This is the visible back of a small walking tortoise. It closes over a clockwork and is what the owner looks at and picks up.

Datum: the underside of the belly pan's ledge, 17 mm above the floor; x runs aft from the middle.
- Fits over the pan's oval lip, 79.5 × 59.5 mm outside, which rises 2 mm.
- Can hold to the ledge only at the sides, between x = −15 and 8, and at the tail within 5 mm of the centre line. Elsewhere legs and neck swing 1.1 mm below the datum.
- Clears the mechanism, whose highest points are 12.1 mm up, the outermost at x = −22.7, y = 6.1.
- Top no more than 28 mm above the datum.
- Carries 10 N pressed on its top.
- Shows a tortoise's plates in relief, unbroken by holes; no raw edge at the rim.
- Light and cheap at 100,000 a year, for dry rooms.

A closed, patterned dome at this volume is a drawing job. An oval blank of 0.2 mm DC01 tinplate is drawn, restruck with its pattern, trimmed and painted maroon.

The rim is 80 × 60 mm outside, which leaves 0.05 mm all round over the pan's lip. The dome rises 19.3 mm above the datum and clears the mechanism under its grooves as well. Those grooves are 3 mm wide and 0.7 mm deep. They part five scutes along the back, four on each side and ten rim plates, and they stiffen sheet that would otherwise dent easily.

The cut edge is turned in by 1.1 mm all round, so fingers meet a bend. Six tabs go on from the hem: two on each side and two at the tail, where there is a ledge to fold them under. They need no screws and no holes in the back.

CAD program (FreeCAD, mm):

```python
"""Shell. Heights are measured from the floor, so the datum, the underside of the pan's ledge, lies at z = 17."""

import FreeCAD as App
import Part
from FreeCAD import Vector
from math import atan2, cos, degrees, hypot, radians, sin, sqrt

SHELL_T = 0.2
TAB_W = 3.0  # every folded tab
RIM_A, RIM_B = 40.0, 30.0  # half length and half width
RIM_Z, RIM_H, RIM_R = 17.0, 2.8, 1.0
DOME_A, DOME_B, DOME_C, DOME_Z = 39.4, 29.4, 21.3, 15.0  # half axes of the dome, height of its centre
GROOVE_W, GROOVE_FLOOR, GROOVE_DEPTH = 3.0, 0.8, 0.7
RING_A, RING_B = 32.0, 23.8  # the groove round the scutes
SCUTE_CORNERS = [(0, 12.2), (9.2, 5.8), (17.0, 11.0), (25.0, 4.3)]  # zigzag beside the back's row, one quarter
SIDE_GROOVE_ENDS = {0: 90, 2: 57, 3: 17}  # corner: where its groove meets the ring, degrees
RIM_GROOVES = [0, 39, 74]  # between the rim plates, one quarter, degrees
SHELL_TABS = [106, 84, 6]  # one side, degrees round the rim
SHELL_TAB_L = 1.0  # beyond the hem
HEM_W, HEM_R = 1.1, 0.5  # the rim's cut edge is turned in all round, out of the fingers' way


def oval(a, b, angle):
    return Vector(a * cos(radians(angle)), b * sin(radians(angle)), 0)


def oval_prism(inset, z, height, seam=0):
    """An upright prism on the rim's ellipse, less inset. Its seam lies at the angle seam."""
    ellipse = Part.Ellipse(Vector(0, 0, z), RIM_A - inset, RIM_B - inset)
    edge = ellipse.toShape(radians(seam), radians(seam + 360))
    return Part.Face(Part.Wire([edge])).extrude(Vector(0, 0, height))


def dome(inset):
    """The ellipsoid, with its poles on the long axis and its seam underneath."""
    a, b, c = DOME_A - inset, DOME_B - inset, DOME_C - inset
    return Part.makeSphere(1).transformGeometry(App.Matrix(0, 0, a, 0, 0, b, 0, 0, -c, 0, 0, DOME_Z, 0, 0, 0, 1))


def over(p):
    """The point of the dome above a point of the plan."""
    return Vector(p.x, p.y, DOME_Z + DOME_C * sqrt(1 - (p.x / DOME_A) ** 2 - (p.y / DOME_B) ** 2))


def vee(near, way, inset):
    """The corners of a groove's section, at the dome's point next to near."""
    q = near - Vector(0, 0, DOME_Z)
    q = q * (1 / Vector(q.x / DOME_A, q.y / DOME_B, q.z / DOME_C).Length)
    up = Vector(q.x / DOME_A**2, q.y / DOME_B**2, q.z / DOME_C**2)
    up.normalize()
    side = up.cross(way)
    side.normalize()
    slope = 2 * GROOVE_DEPTH / (GROOVE_W - GROOVE_FLOOR)
    keel = q + Vector(0, 0, DOME_Z) - up * (slope * GROOVE_W / 2 + inset * hypot(1, slope))
    return [keel] + [keel + (up * slope + side * s) * (0.75 * GROOVE_W) for s in (1, -1)]


def groove(a, b, inset):
    wires = []
    for k in range(4):
        points = vee(a + (b - a) * (k / 3), b - a, inset)
        wires.append(Part.makePolygon(points + [points[0]]))
    return Part.makeLoft(wires, True, False, False, 8)


def ring_groove(inset):
    sections = [vee(over(oval(RING_A, RING_B, a)), oval(RING_A, RING_B, a + 90), inset) for a in range(8, 368, 15)]
    rails = []
    for rail in zip(*sections):
        curve = Part.BSplineCurve()
        curve.interpolate(Points=list(rail), PeriodicFlag=True, Parameters=[float(k) for k in range(len(rail) + 1)])
        rails.append(curve)
    skin = Part.makeShell([rails[k - 1].makeRuledSurface(rails[k]).toShape() for k in range(3)])
    skin.sewShape()
    return Part.makeSolid(skin)


def groove_lines():
    corners = [Vector(x, y, 0) for x, y in SCUTE_CORNERS]
    lines = [(over(a), over(b)) for a, b in zip(corners, corners[1:])]
    lines += [(over(c), over(Vector(c.x, -c.y, 0))) for c in corners[1::2]]
    lines += [(over(corners[k]), over(oval(RING_A, RING_B, a))) for k, a in SIDE_GROOVE_ENDS.items()]
    lines += [(over(oval(RING_A, RING_B, a)), oval(DOME_A, DOME_B, a) + Vector(0, 0, RIM_Z + 1)) for a in RIM_GROOVES]
    quarters = [[Vector(p.x * i, p.y * j, p.z) for p in line] for i in (1, -1) for j in (1, -1) for line in lines]
    del quarters[len(lines) - 2]  # the first quarter has no rim groove at 39 degrees
    return {tuple(round(v, 3) for v in a + b): (a, b) for a, b in quarters}.values()


def shell_form(inset, bottom):
    """All that lies inside the shell's outer face (inset 0) or its inner face (inset SHELL_T)."""
    form = dome(inset).cut(ring_groove(inset))
    form = form.cut([groove(a, b, inset) for a, b in groove_lines()])
    form = form.fuse(dome(inset + GROOVE_DEPTH))
    form = form.common(Part.makeBox(2 * RIM_A, 2 * RIM_B, DOME_C, Vector(-RIM_A, -RIM_B, RIM_Z + RIM_H - RIM_R)))
    rim = oval_prism(inset, bottom, RIM_Z + RIM_H - inset - bottom)
    rim = rim.makeFillet(RIM_R - inset, [max(rim.Edges, key=lambda e: e.CenterOfMass.z)])
    return form.fuse(rim)


def shell_tabs():
    """They go on from the hem, under the belly's ledge."""
    tabs = []
    for angle in (s * a for a in SHELL_TABS for s in (1, -1)):
        edge, inward = oval(RIM_A, RIM_B, angle), oval(RIM_B, RIM_A, angle) * -1
        inward.normalize()
        root = edge + inward * (HEM_W - 0.2) + Vector(0, 0, RIM_Z - SHELL_T / 2)
        tab = Part.makeBox(SHELL_TAB_L + 0.2, TAB_W, SHELL_T, Vector(0, -TAB_W / 2, -SHELL_T / 2))
        tab.Placement = App.Placement(root, App.Rotation(Vector(0, 0, 1), degrees(atan2(inward.y, inward.x)))) * tab.Placement
        tabs.append(tab)
    return tabs


def shell_hem():
    pans = []
    for inset in (0, SHELL_T):
        pan = oval_prism(inset, RIM_Z - SHELL_T + inset, 2 * HEM_R - inset)
        pans.append(pan.makeFillet(HEM_R - inset, [min(pan.Edges, key=lambda e: e.CenterOfMass.z)]))
    # the opening's seam lies at a tab, so that it splits no face
    return pans[0].cut(pans[1]).cut(oval_prism(HEM_W, 0, RIM_Z + HEM_R, SHELL_TABS[-1]))


bottom = RIM_Z - SHELL_T + 2 * HEM_R
shell = shell_form(0, bottom).cut(shell_form(SHELL_T, bottom - 1))
hem = shell_hem().multiFuse(shell_tabs()).removeSplitter()
shell = shell.fuse(hem)

refined = shell.removeSplitter()
result = refined if refined.isValid() else shell
Part.show(result)
```
